One wall of a kicking toy's gearbox, 20,000 a year, holds gear pins, hip spindle and kick spring. From the hip axis (forward, up), 3 mm pins stand at (-9.6, 82.1), (-25.5, 73.6) and (-27.8, 52.2), a 4 mm pin at (-19.8, 24.5), and the 8 mm spindle at (0, 0) loads its bearing with 100 N; M3 joint screws come at (-42.5, 5), (11.5, -8), (-32, 92.5) and (11.5, 86), and the spring's 25 N plate is screwed on at (-1, 93) and (-11, 93). Measured sideways from the doll's middle, the opposite wall joins at -21 mm with a lip that stands 2.5 mm into this one, gears reach 8.3, the spindle's washer sits at 13.5 and the spring plate at 17.75; the torso leaves 54 mm behind the axis and is screwed on there, 76 mm up, at 4 and -14, and the opposite wall's tongue fills the front from 9 to 62 mm up. A rubber buffer, which stops the spindle's stop arm, sits in a pocket of the opposite wall round (-25, -7); the pocket is open toward this wall, at -10.8 mm sideways, and this wall must keep the buffer in.

Pins, bearing and screws must all keep their places relative to each other, so one die casting in zinc carries them. Its walls are 1.8 mm thick with 1 degree of draft. Only bores and threads are machined.

The floor lies at 9 mm, just clear of the gears. A boss outside it gives the spindle a 4.5 mm long bore, and 100 N on 8 x 4.5 mm is about 3 MPa. Zinc can take that as a greased plain bearing, which saves a bush.

The pins are pressed into blind bores 0.02 mm under their size. The bosses round them stand in to different depths, so each also forms the end stop for its gear. Bosses outside close the bores.

Two posts lift the spring plate to 17.75 mm. At the rear, a pad inside the wall gives the torso's M3 screws more thread than 1.8 mm would. The front is notched for the tongue. Two ribs from the floor end 0.2 mm short of the buffer, and keep it in its pocket.

The model, in build123d:

```python
"""Gear case. From the hip axis, X is forward and Y up; Z is sideways from the doll's middle, toward the kicking leg."""

import math
from collections import namedtuple
from build123d import *

def polar(at, radius, angle):
    return (at[0] + radius * math.cos(math.radians(angle)), at[1] + radius * math.sin(math.radians(angle)))


def bearing(a, b):
    """The direction from a to b, in degrees."""
    return math.degrees(math.atan2(b[1] - a[1], b[0] - a[0]))


def crossing(a, ra, b, rb):
    """Where circles about a and b cross, to the left of the way from a to b."""
    d = math.dist(a, b)
    return polar(a, ra, bearing(a, b) + math.degrees(math.acos((ra * ra + d * d - rb * rb) / (2 * ra * d))))


WALL = 2                        # of the ribs that keep the buffer in, and of the tongue's edge below its recess
GLUE = 0.1
KEEPER_GAP = 0.2
FRONT = 17
REAR = -48.5
TOP = 100
BOTTOM = -18
CASE_OUTLINE = ((FRONT, -13), (FRONT, TOP), (-33, TOP), (REAR, 84), (REAR, -2), (-25, BOTTOM), (-10, BOTTOM))
CASE_FACE = 11
CASE_FLOOR = 9
CASE_RIM = -21
ZINC_WALL = 1.8
ZINC_DRAFT = 1
CORNER_R = 3
RECESS = (11, 47)
RECESS_END = -2
WINDOWS = (49, 62)
CASE_WINDOW_END = 8
LIP_H = 2.5
TONGUE_LEAN = 3
TONGUE_END = RECESS_END + 1.4
CASE_SCREWS = ((-42.5, 5), (11.5, -8), (-32, 92.5), (11.5, 86))
CASE_BOSS_D = 9
CASE_BOSS_END = 5
MOUNT_Y = 76
MOUNT_SCREWS = (4, -14)
MOUNT_PAD = (5.5, 8)
PINION_TEETH = 12
STAGES = ((0.5, 54), (0.5, 60), (0.8, 42), (0.8, 60))     # module, wheel's teeth
CENTRES = [module * (PINION_TEETH + teeth) / 2 for module, teeth in STAGES]
WHEEL_SPANS = ((5, 8), (0.8, 3.6), (-14.2, -10.2), (-8.2, -3.2))
PINION_SPANS = ((3.9, 8.3), (-0.3, 5), (-14.8, -8.8), (-10.2, -2.7))
PINION_SPIGOT_END = -14.8
CAM_DISTANCE, CAM_BEARING = 31.5, 129
CAM_AT = polar((0, 0), CAM_DISTANCE, CAM_BEARING)
THIRD_AT = polar(CAM_AT, CENTRES[3], 106)
SECOND_AT = polar(THIRD_AT, CENTRES[2], 84)
MOTOR_AT = (0.5, 69)
FIRST_AT = crossing(SECOND_AT, CENTRES[1], MOTOR_AT, CENTRES[0])
AXLES = (FIRST_AT, SECOND_AT, THIRD_AT, CAM_AT)
CAM_SPAN = (-0.6, 4.7)
CLUTCH_SEATS = (-14.7, -5.6)
CLUTCH_WASHER_T = 0.8
AXLE_SIZES, AXLE_END, AXLE_BOSS_END, AXLE_BOSS_WALL = ((3, 18), (3, 32), (3, 32), (4, 35)), 12, 13.6, 1.5
AXLE_GRIP = 0.02
AXLE_LEADS = (0.6, 0.3)
AXLE_ROOM = (0.8, 0.5)
END_PLAY = 0.5
HUB_SPANS = ((PINION_SPANS[1][0], WHEEL_SPANS[0][1]), (PINION_SPANS[2][0], WHEEL_SPANS[1][1]), (PINION_SPIGOT_END, PINION_SPANS[3][1]))
THRUST_FACES = (*((low - END_PLAY / 2, high + END_PLAY / 2) for low, high in HUB_SPANS), (CLUTCH_SEATS[0] - CLUTCH_WASHER_T, CAM_SPAN[1]))
Axle = namedtuple("Axle", "at d length low high")
SEATS = [Axle(at, *size, *faces) for at, size, faces in zip(AXLES, AXLE_SIZES, THRUST_FACES)]
STOP_ANGLE = 146
STOP_SPAN = (-20.3, -10.8)
BUFFER_L = 24
POCKET_DEPTH = 8
KEEPER_RIBS = (13, 21)
SPINDLE_D = 8
HIP_BOSS_D = 11
HIP_BOSS_END = 13.5
SPRING_Z = 18.5
ANCHOR_POSTS = ((-1, 93), (-11, 93))
ANCHOR_T = 1.5
ANCHOR_POST_D = 6


def post(at, way, d, length, draft=0.0):
    """A round post or hole from a place along a way, which narrows by its draft."""
    plane, tip = Plane(at, z_dir=way), d / 2 - length * math.tan(math.radians(draft))
    return Solid.make_cone(d / 2, tip, length, plane) if draft else Solid.make_cylinder(d / 2, length, plane)


def rounded(points, radius):
    with BuildSketch() as sketch:
        with BuildLine():
            FilletPolyline(*points, radius=radius, close=True)
        make_face()
    face = sketch.face()
    return face if face.normal_at().Z > 0 else -face


def lean(depth, draft=ZINC_DRAFT):
    return depth * math.tan(math.radians(draft))


def inside_case(inset):
    with BuildSketch() as room:
        add(rounded(CASE_OUTLINE, CORNER_R))
        offset(amount=-inset)
    return room.face()


STOP_PLACE = Rot(0, 0, STOP_ANGLE)      # x runs along the resting stop arm's face, y into the buffer


def tongue_notch(play, depth=4):
    """The gap in the case's front wall that the bracket's tongue fills, and the window beside the motor pinion."""
    low, high, end = RECESS[0] - WALL - play, WINDOWS[1] + play, TONGUE_END + play
    with BuildPart() as notch:
        with BuildSketch(Plane.YZ.offset(FRONT - depth)):
            with BuildLine():
                below, above = lean(end - CASE_RIM, TONGUE_LEAN), lean(CASE_WINDOW_END - end, TONGUE_LEAN)
                Polyline((low - below, CASE_RIM), (low, end), (WINDOWS[0], end), (WINDOWS[0] + above, CASE_WINDOW_END), (high - above, CASE_WINDOW_END), (high + below, CASE_RIM), close=True)
            make_face()
        extrude(amount=depth + 4)
    return notch.part


def gear_case_casting():
    with BuildPart() as case:
        with BuildSketch(Plane.XY.offset(CASE_RIM)):
            add(rounded(CASE_OUTLINE, CORNER_R))
        extrude(amount=CASE_FACE - CASE_RIM, taper=ZINC_DRAFT)
        fillet(case.edges().group_by(Axis.Z)[-1], 0.6)
        with BuildSketch(Plane.XY.offset(CASE_RIM)):
            add(rounded(CASE_OUTLINE, CORNER_R))
            offset(amount=-ZINC_WALL)
        extrude(amount=CASE_FLOOR - CASE_RIM, taper=ZINC_DRAFT, mode=Mode.SUBTRACT)
        fillet(case.edges().filter_by_position(Axis.Z, CASE_FLOOR - 0.01, CASE_FLOOR + 0.01), 0.4)
        add(tongue_notch(GLUE), mode=Mode.SUBTRACT)
        add([post((*at, CASE_FLOOR), (0, 0, -1), CASE_BOSS_D, CASE_FLOOR - CASE_BOSS_END, 3) for at in CASE_SCREWS])
        with BuildSketch(Plane.XY.offset(CASE_FLOOR)):      # pad for the torso's screws
            with Locations((REAR + 1, MOUNT_Y)):
                Rectangle(MOUNT_PAD[0] - 0.5, MOUNT_PAD[1], align=(Align.MIN, Align.CENTER))
        extrude(amount=CASE_RIM + LIP_H + 0.5 - CASE_FLOOR, taper=ZINC_DRAFT)
        with BuildSketch(Plane.XY.offset(CASE_FLOOR)):      # ribs that keep the buffer in its pocket
            with Locations(*[STOP_PLACE * Pos(along, BUFFER_L - POCKET_DEPTH) for along in KEEPER_RIBS]):
                Rectangle(WALL, 2 * POCKET_DEPTH, align=(Align.CENTER, Align.MIN))
            add(inside_case(lean(CASE_FLOOR - CASE_RIM) + 0.2), mode=Mode.INTERSECT)
        extrude(amount=STOP_SPAN[1] + KEEPER_GAP - CASE_FLOOR, taper=ZINC_DRAFT)
        add([post((*axle.at, CASE_FLOOR), (0, 0, -1), axle.d + 2 * AXLE_BOSS_WALL, CASE_FLOOR - axle.high, ZINC_DRAFT) for axle in SEATS])
        add(post((0, 0, CASE_FACE), (0, 0, 1), HIP_BOSS_D, HIP_BOSS_END - CASE_FACE, 2))
        add([post((*axle.at, CASE_FACE), (0, 0, 1), axle.d + 2 * AXLE_BOSS_WALL, AXLE_BOSS_END - CASE_FACE, 2) for axle in SEATS])
        add([post((*at, CASE_FACE), (0, 0, 1), ANCHOR_POST_D + 0.4, SPRING_Z - ANCHOR_T / 2 - CASE_FACE, 1.5) for at in ANCHOR_POSTS])
        add(post((0, 0, CASE_FLOOR), (0, 0, 1), SPINDLE_D - 0.8, HIP_BOSS_END - CASE_FLOOR, 2), mode=Mode.SUBTRACT)
    return case.part


def axle_bore(at, way, d, depth, lead):
    """A blind bore with a flat bottom, and a lead-in of 45 degrees."""
    return post(at, way, d, depth) + post(at, way, d + 2 * lead, lead + 0.1, 45)


with BuildPart() as case:
    add(gear_case_casting())
    with Locations((0, 0, HIP_BOSS_END)):
        CounterSinkHole(SPINDLE_D / 2, SPINDLE_D / 2 + 0.3, counter_sink_angle=90)
    add([axle_bore((*axle.at, axle.high), (0, 0, 1), axle.d - AXLE_GRIP, AXLE_END + AXLE_ROOM[1] - axle.high, AXLE_LEADS[1]) for axle in SEATS], mode=Mode.SUBTRACT)
    add([post((*at, CASE_BOSS_END), (0, 0, 1), 3, 20) for at in CASE_SCREWS + ANCHOR_POSTS], mode=Mode.SUBTRACT)      # M3
    add([post((REAR - 1, MOUNT_Y, z), (1, 0, 0), 3, MOUNT_PAD[0] + 2) for z in MOUNT_SCREWS], mode=Mode.SUBTRACT)      # M3

result = case.part
```
